Design the piston rod of an electric cylinder with a 150 mm stroke. The drive screw runs up inside it.

- Screw: Ø16, with a Ø16.7 guide on its tip.
- Lower end: screws into a piston tapped M22×1.5, to a shoulder on the piston's upper face; 16 mm of depth is free for it.
- Outside: slides in a bronze bush of 25 mm bore and through a polyurethane wiper.
- Upper end: takes an M18×1 stem 19.5 mm deep, with a locking nut that bears on the rod's end.
- With the piston at the bottom of its stroke, the wiper's lip is 183 mm above the piston's upper face. The piston can overrun by 5 mm, and the nut must still not touch the lip.
- Thrust: 4.1 kN peak, both ways. The rod must be held while the nut is tightened.
- Indoor air, 360 a year.

A drawn C45 tube already has the hole that the screw needs, so only the ends are turned. The 17 mm bore leaves 0.3 mm for the tip guide. The outside is ground and hard-chromed for the bush and wiper, at 24.9 mm, which gives 0.1 mm of play.

The length follows from the bottom of the stroke: 183 mm to the wiper, 5 of overrun and 3 to spare, plus 16 in the piston, make 207 mm.

The M22 thread ends in a relief 3 mm wide and 19.8 mm in diameter, so that the shoulder seats square. This is the weakest section, 81 mm², and the peak thrust makes 50 MPa there.

At the top an M18×1 thread runs 23 mm deep. The fine pitch keeps nearly 3.5 mm of wall outside it. A 4 mm hole for a hook spanner, 5 mm from the end, stops 1 mm short of the thread. An overrun of more than 0.5 mm takes the hole's mouth under the wiper's lip, which a sharp edge can cut, so the edge has a polished radius of 0.5 mm.

CAD program (CadQuery, mm):

```python
"""Rod, upright: z = 0 is its lower end, 16 mm below the piston's upper face."""

import cadquery as cq

LEAD_IN = 0.5       # chamfer at the bore's lower mouth
HOOK_D = 4
ROD_HOOK_ROUND = 0.5  # polished, because the wiper's lip can pass over the hole
ROD_D, ROD_L, ROD_PLAY, ROD_LEAD_IN, ROD_HOOK_DROP, ROD_HOOK_DEPTH = 25, 207, 0.1, 1, 5, 2.5
ROD_BORE, ROD_THREAD, ROD_THREAD_L, ROD_RELIEF, ROD_RELIEF_D = 17, 22, 16, 3, 19.8
STEM_THREAD = 18
STEM_TAP = 23

rod = (
    cq.Workplane("XY")
    .circle(ROD_THREAD / 2).extrude(ROD_THREAD_L - ROD_RELIEF)
    .faces("<Z").edges().chamfer(ROD_LEAD_IN)
    .faces(">Z").workplane().circle(ROD_RELIEF_D / 2).extrude(ROD_RELIEF)
    .faces(">Z").workplane().circle((ROD_D - ROD_PLAY) / 2).extrude(ROD_L - ROD_THREAD_L)
    .faces(">Z").edges().chamfer(ROD_LEAD_IN)
)
rod = rod.faces(">Z").workplane().hole(ROD_BORE)
rod = rod.faces("<Z").edges(cq.selectors.RadiusNthSelector(0)).chamfer(LEAD_IN)
rod = rod.faces(">Z").workplane().hole(STEM_THREAD, STEM_TAP)

hook_hole = (
    cq.Workplane("XZ", origin=(0, -ROD_D / 2, ROD_L - ROD_HOOK_DROP))
    .circle(HOOK_D / 2).extrude(-ROD_HOOK_DEPTH)
)
rod = rod.cut(hook_hole)
rod = rod.edges().filter(lambda e: e.Center().y < 1 - ROD_D / 2).fillet(ROD_HOOK_ROUND)  # the hole's mouth

result = rod
```
